One air hose has to feed five finger tubes on the back of a glove's wrist. This part is the airtight branch; a separate two-piece housing covers it and steadies the hoses.

Datum: centre of the housing, x toward the fingers. The hose, 6 x 4 mm, comes through the housing wall at x -18, y 0. Five tubes of the same size leave at x 18, at y 0, ±7.5 and ±15. Between the walls there are 33 mm along x and 49 mm along y. The housing grips a 7.1 mm round at x 4, with two saddles at y ±18.4. A plug with a 7 mm flange and a 4.1 mm spigot, 2 mm long, is there to be cemented into one open end.

Air runs at -0.6 to 1.2 bar, with relief at 1.4 bar. The hose may be tugged with 20 N. Annual quantity 20,000.

Five equal outlets want a gallery much wider than its inlet. I run a 7 mm round tube, 38 mm long, across the housing at x 4, where the saddles hold it. Its bore tapers from 4.2 to 3.5 mm, so it keeps at least 9.6 mm² against 3.8 mm² at the inlet's mouth.

Strength is no issue: 0.14 MPa x 4.2 / (2 x 1.4) gives 0.2 MPa in the wall. A 20 N pull on the 4.4 mm inlet stem, bored to 2.2 mm, gives under 2 MPa. ABS is enough, and it takes solvent cement at the plug.

The part is injection moulded, with pins from three sides for the inlet, the five outlets and the gallery. The gallery stops 1.5 mm short of the far end, so only one end needs a plug. All six barbs are 6 mm long with 4.8 mm crests, for the 4 mm tube bore. They end inside the housing, whose walls steady the hoses.

The part in build123d (millimetres):

```python
"""Manifold core."""

import math
from build123d import *

UP = (Align.CENTER, Align.CENTER, Align.MIN)
ALONG_Y = (-90, 0, 0)
FINGERS = {"index": ("index", 101), "middle": ("long", 78), "ring": ("long", 55), "little": ("little", 33)}  # the values describe the glove; here only the names count: with the thumb, one outlet each
JOINTS = {"thumb": ["knuckle", "tip"], **{finger: ["knuckle", "middle", "tip"] for finger in FINGERS}}
BARB_L = 6
BARB_LEAD = 0.9
BARB_NOSE = 3.4
BARB_STEM = 4.4
HOSE_BARB = 4.8
AIR_BORE = 2.2
GALLERY_X, GALLERY_L, GALLERY_D, GALLERY_BORE, OUTLET_X, INLET_X, OUTLET_PITCH = 4, 38, 7, 4.2, 9, -8, 7.5
INNER_DRAFT = 0.55


def barb_outline(start, crest=HOSE_BARB, stem=BARB_STEM, nose=BARB_NOSE):
    """Half outline of a barb along x; its nose starts under the bore of the hose."""
    return [(start, stem / 2), (start + 2.4, stem / 2), (start + 2.6, crest / 2), (start + BARB_L - BARB_LEAD, stem / 2), (start + BARB_L, nose / 2), (start + BARB_L, 0)]


def spun(outline):
    """The body that a half outline sweeps about x."""
    return Solid.revolve(Face(Wire.make_polygon(outline)), 360, Axis.X)


def cored(d, mouth, depth):
    """The hole that a drafted pin leaves, from its mouth on the x axis; a negative depth runs toward -x."""
    return spun([(mouth, 0), (mouth, d / 2), (mouth + depth, d / 2 - abs(depth) * math.tan(math.radians(INNER_DRAFT))), (mouth + depth, 0)])


def outlets():
    return {digit: OUTLET_PITCH * (2 - k) for k, digit in enumerate(JOINTS)}


def gallery_bore():
    with BuildPart() as bore, Locations((GALLERY_X, -GALLERY_L / 2)):
        Cone(GALLERY_BORE / 2, GALLERY_BORE / 2 - 0.35, GALLERY_L - 1.5, rotation=ALONG_Y, align=UP)
    return bore.part


with BuildPart() as core:
    with Locations((GALLERY_X, 0, 0)):
        Cylinder(GALLERY_D / 2, GALLERY_L, rotation=ALONG_Y)
    with Locations(*[(0, y) for y in outlets().values()]):
        add(spun([(GALLERY_X, 0), (GALLERY_X, 2.8), (OUTLET_X, 2.8), *barb_outline(OUTLET_X)]))
    add(spun([(-GALLERY_X, 0), (-GALLERY_X, 2.9), (-INLET_X, 2.9), *barb_outline(-INLET_X)]), rotation=(0, 0, 180))
    add(gallery_bore(), mode=Mode.SUBTRACT)
    with Locations(*[(0, y) for y in outlets().values()]):
        add(cored(AIR_BORE, OUTLET_X + BARB_L, GALLERY_X - OUTLET_X - BARB_L), mode=Mode.SUBTRACT)
    add(cored(AIR_BORE, INLET_X - BARB_L, GALLERY_X - INLET_X + BARB_L), mode=Mode.SUBTRACT)

result = core.part
```
